Pupils' fingers and loose wires must stay out of a robot car's battery box. Design its cover, which closes the top and both long sides and opens without tools. Heights are from the box's underside, x from its middle, forward.

The case has end walls with inner faces at x = ±53.5, each with a window 12 wide, from 19.3 to 22.0 high. Along its sides run curbs 6 high, 40.5 mm apart outside. Partitions at x = -29.2 and 48.5 end at 17.2; contact strips, 10 wide and 0.4 thick, cross their tops 10.5 mm to each side. The cells' tops are at 21.4 and may not jump out.

On the right, lugs 4.4 wide and 6 high pass outward at x = -50 and -14. Posts on the lugs, 14.5 high, stand 22.3 mm from the centre line there, and a circuit board's solder joints 23.0 mm. A deck lies 27 mm up, and a screw's end comes through it down to 25.6, over the cover. The deck is unscrewed before the cover is opened. 3,000 a year.

A single snap-on moulding does the job without screws. It is ABS with 1.5 mm walls, 44 mm wide, and reaches 25 mm up, 2 mm under the deck and 0.6 mm under the screw's end.

At each end a short lip carries a barb that reaches 0.7 mm behind the end wall's face into the window. Its sloped underside spreads the walls as the lid is pressed down. Bending a wall by 0.7 mm strains it by less than 1 %, which ABS takes repeatedly. A level top would hook 0.7 mm under the window's upper edge, and no pull could spread the walls. So the top slopes too, at 45°, down to 21.1 mm high at the tip, and meets the window's edge after 0.2 mm of play. A wall 44 mm wide and 1.5 mm thick, bent 20.5 mm above the floor, pushes back with 2300 × 44 × 1.5³ × 0.7 / (4 × 20.5³) = 7 N. With a friction of 0.3, that takes a pull of 7 × 1.3 / 0.7 = 13 N at each end. Even if the curbs stiffen the walls to twice that, fingers can lift one end after the other.

Inside, two long ribs rest on the partitions and carry the lid. They are notched where the contacts cross. Two shorter ribs stop 0.6 mm above the cells: enough play for a slightly thicker cell, too little for one to jump out.

The right skirt is notched for the lugs. These notches and the ends lean by 3°, so the mould's two halves can close against each other there, and the lid needs no slides.

The part in CadQuery (millimetres):

```python
"""Battery lid."""

from math import radians, tan
import cadquery as cq

SIDES = (-1, 1)  # right, left
ENDS = (-1, 1)  # rear, front
DRAFT, SHUT_OFF = 0.6, 3  # degrees; the second where a mould's halves meet along an edge
WHEEL_D = 65
AXLE_Z = WHEEL_D / 2
GEARBOX_H = 10
DECK_T = 5
LOWER_Z = AXLE_Z + GEARBOX_H / 2
LOWER_TOP = LOWER_Z + DECK_T
BOX_L, BOX_W, BOX_H, BOX_WALL, BOX_R, BOX_X = 110, 44, 25, 1.5, 1, 29
SKIRT_Z, SEAM_GAP = 0.3, 0.25  # the lid's skirts reach down past the floor
WINDOW_W, WINDOW_Z, WINDOW_H, BARB = 12, 19.3, 2.7, 0.7
CELL_D, CELL_L, CELL_Y, CELL_Z = 18.4, 68.5, 10.5, 12.2  # two 18650 cells with their protection boards
RIB_T = 1.2
CELL_HEADROOM = 0.6
INSIDE_R = 0.8
ROOT_R = 0.6
CLIP_T = 0.4
CLIP_W = 10
CLIP_GAP = 1.4
CLIP_LONG = 10
CLIP_FACE = CLIP_GAP / 2 + CLIP_T
SPRING_L = 7
BAY_L, FRONT_PARTITION, PARTITION_H = CELL_L + SPRING_L, 48.5, CELL_Z + CLIP_LONG / 2
BAY_X = FRONT_PARTITION - CLIP_FACE - BAY_L / 2
PARTITIONS = {end: BAY_X + end * (BAY_L / 2 + CLIP_FACE) for end in ENDS}
LUG_W = 4.4
LUG_H = 6
BOX_PAD = (26, 12, 3)
BOX_Z = LOWER_TOP + BOX_PAD[2]
REGULATOR_AT = (-0.5, -23.8, 56)
REGULATOR_HOLES = [(-20.5, -7), (15.5, -7)]
BOARD_LUGS = [(REGULATOR_AT[0] + x - BOX_X, REGULATOR_AT[1], REGULATOR_AT[2] + y - BOX_Z) for x, y in REGULATOR_HOLES]
LID_L = BOX_L - 2 * BOX_WALL - 2 * SEAM_GAP
CATCH_Z, CATCH_W, LIP_Z = WINDOW_Z + WINDOW_H - 0.2, WINDOW_W - 0.6, WINDOW_Z + 0.2
FLOOR_W = BOX_W - 2 * BOX_WALL - 2 * SEAM_GAP
PARTITION_W = FLOOR_W - 2 * RIB_T - 0.4


def trapezoid(workplane, width, height, draft):
    """Stands on the workplane's x axis, width at its foot."""
    foot, top = width / 2, width / 2 - height * tan(radians(draft))
    return workplane.polyline([(-foot, 0), (foot, 0), (top, height), (-top, height)]).close()


def rib(length, thickness, height, root=ROOT_R):
    """Lies along y and stands on z = 0, with draft and rounded roots; thickness is at its tip."""
    tip = thickness / 2
    foot = tip + height * tan(radians(DRAFT))
    base = foot + root + 0.1
    blade = (
        cq.Workplane("XZ")
        .polyline([
            (-base, -0.5), (base, -0.5), (base, 0), (foot, 0),
            (tip, height), (-tip, height), (-foot, 0), (-base, 0),
        ])
        .close()
        .extrude(length / 2, both=True)
        .edges(cq.selectors.BoxSelector((-foot - 0.01, -1, -0.01), (foot + 0.01, 1, 0.01)))
        .fillet(root)
    )
    ends = cq.Workplane("XY", origin=(0, 0, -0.5)).rect(BOX_W, length).extrude(height + 0.5, taper=DRAFT)
    return blade.intersect(ends)


def skirt_outline(gap=0.0):
    """The lid from the side, with a gap at each end: below the catches its ends lean in."""
    top, bottom = LID_L / 2 + gap, LID_L / 2 + gap - CATCH_Z * tan(radians(SHUT_OFF))
    return (
        cq.Workplane("XZ")
        .polyline([
            (-bottom, 0), (bottom, 0), (top, CATCH_Z),
            (top, BOX_H + 1), (-top, BOX_H + 1), (-top, CATCH_Z),
        ])
        .close()
    )


def lug_notches():
    """Where the lugs pass under the lid's right skirt."""
    rear, front = [x for x, _, _ in BOARD_LUGS]
    width = LUG_W + 4 * SEAM_GAP + 2 * LUG_H * tan(radians(SHUT_OFF))
    side = cq.Workplane("XZ", origin=(0, -CELL_Y, 0))
    notch = trapezoid(side, width, LUG_H + 2 * SEAM_GAP, SHUT_OFF).extrude(BOX_W)
    return (
        notch.translate((rear - LUG_W, 0, 0))
        .union(notch.translate((rear, 0, 0)))
        .union(notch.translate((front, 0, 0)))
    )


def lid_room():
    """Under the lid: shut at each end by a lip."""
    room = (
        cq.Workplane("XY")
        .rect(LID_L - 2 * RIB_T, BOX_W - 2 * BOX_WALL)
        .extrude(BOX_H - BOX_WALL, taper=DRAFT)
        .edges("not <Z")
        .fillet(INSIDE_R)
    )
    passage = (
        trapezoid(cq.Workplane("YZ"), BOX_W - 2 * BOX_WALL, LIP_Z, DRAFT)
        .extrude(BOX_L, both=True)
        .edges("|X").edges(">Z")
        .fillet(INSIDE_R)
    )
    return room.union(passage)


end, tip, ceiling = LID_L / 2 - 0.15, BOX_L / 2 - BOX_WALL + BARB, BOX_H - BOX_WALL
lid = (
    trapezoid(cq.Workplane("YZ"), BOX_W, BOX_H, DRAFT)
    .extrude(BOX_L / 2, both=True)
    .edges("|X").edges(">Z")
    .fillet(BOX_R)
    .cut(cq.Workplane("XY").box(2 * BOX_L, 2 * BOX_W, 2 * SKIRT_Z))
    .intersect(skirt_outline().extrude(BOX_W, both=True))
    .cut(lid_room())
    .cut(lug_notches())
)

# a barb on each lip; its top slopes at 45 degrees, so that a pull opens the lid
barb = (
    cq.Workplane("XZ")
    .polyline([(end, LIP_Z), (tip, CATCH_Z - BARB), (end, CATCH_Z - BARB + tip - end)])
    .close()
    .extrude(CATCH_W / 2, both=True)
)
lid = lid.union(barb).union(barb.mirror("YZ"))

# ribs over the cells
cell_rib = rib(2 * CELL_Y + 8, RIB_T, ceiling - CELL_Z - CELL_D / 2 - CELL_HEADROOM).rotate((0, 0, 0), (1, 0, 0), 180)
for way in ENDS:
    lid = lid.union(cell_rib.translate((BAY_X + way * BAY_L / 4, 0, ceiling)))

# the lid rests with these on the partitions
partition_rib = rib(PARTITION_W - 1, RIB_T - 0.1, ceiling - PARTITION_H).rotate((0, 0, 0), (1, 0, 0), 180)
for x in PARTITIONS.values():
    lid = lid.union(partition_rib.translate((x, 0, ceiling)))

# they bridge the contacts
bridges = (
    cq.Workplane("XY", origin=(0, 0, PARTITION_H))
    .pushPoints([(x, side * CELL_Y) for x in PARTITIONS.values() for side in SIDES])
    .box(2 * RIB_T, CLIP_W + 1, CLIP_T + 0.2, centered=(True, True, False))
)
result = lid.cut(bridges)
```
